Each side of a gripper's aluminium head carries one short pin, on which half of the swinging arm turns; that makes 1,000 pins a year. Distances are from the gripper's middle plane. The head's wall reaches from 9.9 to 20.5 mm and has an 8 mm bore right through. The arm's hardened bush, 8 mm inside and 3 mm long, floats sideways between 6.3 and 9.9 mm and loads the pin with 1.49 kN as the jaw locks. An M4 set screw comes down onto the pin at 16 mm. The arm rocks 21 degrees, ten times a minute, in grease that picks up some grit.

The pin is a short cantilever. With the bush at its innermost place the load acts 2.1 mm from the wall, and 1,490 × 2.1 bends the 7.95 mm journal with only 63 MPa. Wear matters more, so it is 42CrMo4, turned, hardened and ground.

The journal starts at 6 mm from the middle plane, so the bush rides on its full length wherever it floats. From 9.9 mm on, the pin is 8.02 mm thick and pressed into the bore. Aluminium is the soft partner here: the first 4 mm of seat take about 2.4 kN, since the load also tips the pin, and that makes about 80 MPa, which 6061 bears well.

A groove 6 mm thick and 4.2 mm wide receives the set screw. It is the weakest section: about 0.9 kN on the outer seat, 5 mm away, bends it with some 210 MPa, which the hardened steel takes easily. The screw only keeps the pin from walking out, and any burr that it raises stays below the seat. The pin ends 0.5 mm inside the head's face.

The part in build123d (millimetres):

```python
"""Pivot pin. Pressed into one half of the head, whose bore carries the load; the set screw in the groove only keeps it from walking."""

from build123d import *

BODY_W = 41
EDGE = 0.3
LEAD_IN = 0.5
RUN, PRESS = 0.03, 0.02  # play of a running fit; interference of a press fit, whose faces are held to IT6
SIDE_PLAY = 0.3  # beside each cut or welded plate
PIVOT_D = 8
PIVOT_PIN_D = PIVOT_D - RUN - PRESS  # the bushes close as they are pressed in
PIVOT_END, PIN_GROOVE_D, PIN_GROOVE_W = 3.9, 6, 4.2  # the journal fills its bush over the arm's whole side play
PLATE_T, LEVER_T = 3, 6
HOOK_GAP = LEVER_T + 2 * SIDE_PLAY
HOOK_W = HOOK_GAP + 2 * PLATE_T
SIDE_GAP = HOOK_W + 2 * SIDE_PLAY
SLOT_W = SIDE_GAP + 2 * (PLATE_T + SIDE_PLAY)
PIN_Y = BODY_W / 2 - LEAD_IN
SET_Y = 16
GROOVE_Y = (SET_Y - PIN_GROOVE_W / 2, SET_Y + PIN_GROOVE_W / 2)
PIVOT_PIN = [(PIVOT_PIN_D, SLOT_W / 2 - PIVOT_END, SLOT_W / 2), (PIVOT_D + PRESS, SLOT_W / 2, GROOVE_Y[0]), (PIN_GROOVE_D, *GROOVE_Y),
             (PIVOT_D + PRESS, GROOVE_Y[1], PIN_Y)]
BASE = (Align.CENTER, Align.CENTER, Align.MIN)
steps = PIVOT_PIN
end = EDGE

with BuildPart() as body:
    for d, start, stop in steps:
        with Locations((0, 0, start)):
            Cylinder(d / 2, stop - start, align=BASE)
    rims = body.edges().filter_by(GeomType.CIRCLE).sort_by(Axis.Z)
    chamfer([rims[0], rims[-1]], end)

result = body.part
```
